- Upright pivot of a lift-off door hinge on an outdoor smoker.
- Datum: the plane where the two knuckles meet.
- Below it: the cabinet's knuckle, 31 high, bore 6.1. The pin is fixed here, put in from underneath.
- Above it: the door's knuckle, 31 high, bore 6.6. It turns on the pin and must come off with a lift of no more than 30 mm.
- The door's weight rests on the knuckles' faces. The pin takes the sideways pull, up to 25 N.
- All surfaces get a 0.06 mm coat after the pin is fixed.
- Rain and smoke; turned by hand a few times a day.
- Four in a smoker, 120,000 a year.

At 120,000 a year, a plain headed pin comes straight off a cold header from C10C wire, in one blow and without machining.

The shank is 6 mm. It runs 31 through the cabinet's knuckle and 25 into the door's, so it is 56 long and the door is free after a 25 mm lift. Even with 25 N at the very tip, bending is 25 × 25 / 21.2 = 29 MPa.

The head, 9 across and 2.5 thick, stops against the lower knuckle and gives the weld an edge to hold. Over its last 2 mm the tip tapers to 4.4, which helps the door's knuckle find it. The coat takes 0.24 of the upper bore's 0.6 play and leaves 0.36, so the door still turns freely.

The model, in CadQuery:

```python
"""Hinge pin, tip up. z = 0 is where the head meets the cabinet's knuckle, 31 below the datum."""

import cadquery as cq

PIN_D = 6
PIN_L = 56
PIN_R = 0.4
PIN = [(0, -2.5), (4.5, -2.5), (4.5, 0), (PIN_D / 2, 0), (PIN_D / 2, PIN_L - 2), (PIN_D / 2 - 0.8, PIN_L), (0, PIN_L)]

result = (
    cq.Workplane("XZ")
    .polyline(PIN)
    .close()
    .revolve(360, (0, 0), (0, 1))
    .edges("%CIRCLE")
    .edges(cq.selectors.RadiusNthSelector(-1))
    .fillet(PIN_R)
)
```
